Cooling air for a motor that runs at 1,400 rpm in either direction enters through an end guard and must be thrown outward, so that the guard turns it back along the motor's fins. From the shaft's shoulder, plus toward the guard, a 12 mm shaft end with a flat 5 mm off its axis runs to 14 mm and takes a 15 mm retaining ring at 11.2 mm; a fixed hub stops at -1.8 mm, and the guard is 129 mm wide inside. Its outer face lies at 18 mm and has 6 mm square holes, so the blades must stay 5 mm behind it under ISO 13857; the air is damp and up to 40 °C, and 20,000 fans are needed a year.

Because the motor runs both ways, the nine blades are straight and radial, and blow alike in either direction. The fan is injection-moulded in PP, which stands damp air and gives enough to be pressed on a shaft. At 104 mm across, its tips move at π x 0.104 x 1,400 / 60 = 7.6 m/s, and 12.5 mm stays free to the guard's sides for the air to turn back. A 2 mm disc behind the blades sends the air outward. The blades end at 13 mm, exactly 5 mm behind the guard's face. Round the hub they are cut back in a cone, since they would otherwise foul the retaining ring. The flatted bore is 0.08 mm under the shaft for its first 5 mm and then widens, so the grip eases off toward the guard. Blades taper by 1 degree a side to leave the mould.

The model, in build123d:

```python
"""Fan."""

from build123d import *

SHRINK = 0.04
FAN_D = 104
FAN_L = 13
FAN_WALL = 2
BLADES = 9
FAN_HUB_L, FAN_BORE, FAN_FLAT, FAN_SEAT = 11, 12, 5, 5
CUT = Mode.SUBTRACT


def level(z):
    return Plane.XY.offset(z)


def patch(x0, x1, y0, y1, mode=Mode.ADD):
    with Locations(((x0 + x1) / 2, (y0 + y1) / 2)):
        Rectangle(abs(x1 - x0), abs(y1 - y0), mode=mode)


def tapered(sketch, z0, z1, angle=0, mode=Mode.ADD, plane=Plane.XY, round_off=0):
    """Extrudes a sketch from z0 to z1; it narrows by the draft angle on the way."""
    bodies = []
    for face in sketch.faces():
        with BuildPart() as body:
            extrude(level(z0) * face, z1 - z0, dir=(0, 0, 1))
            if angle:
                draft(body.faces().filter_by(Plane.XY, reverse=True), Plane((0, 0, z0), z_dir=(0, 0, z1 - z0)), angle)
            if round_off:
                fillet(body.edges().group_by(Axis.Z)[-(z1 > z0)], round_off)
        bodies.append(plane * body.part)
    add(bodies, mode=mode)


def disc(d, z0, z1, at=((0, 0),), angle=0, mode=Mode.ADD, plane=Plane.XY):
    """Round bosses or holes from z0 to z1."""
    with BuildSketch() as section:
        with Locations(*at):
            Circle(d / 2)
    tapered(section.sketch, z0, z1, angle, mode, plane)


with BuildPart() as fan:
    disc(FAN_D, 0, FAN_WALL, angle=2)
    with BuildSketch() as blades:
        with PolarLocations(0, BLADES):
            patch(FAN_BORE / 2 + 1, FAN_D / 2 - 0.5, -0.9, 0.9)
    tapered(blades.sketch, 1, FAN_L, 1)
    disc(FAN_BORE + 10, FAN_HUB_L - 3, FAN_L, angle=-60, mode=CUT)
    disc(FAN_BORE + 5, 0, FAN_HUB_L, angle=1)
    with BuildSketch() as bore:
        Circle(FAN_BORE / 2 - SHRINK)
        patch(FAN_FLAT, FAN_BORE, -FAN_BORE, FAN_BORE, CUT)
    tapered(bore.sketch, FAN_HUB_L, 0, mode=CUT)
    tapered(bore.sketch, FAN_SEAT, FAN_HUB_L, -0.6, CUT)

result = fan.part
```
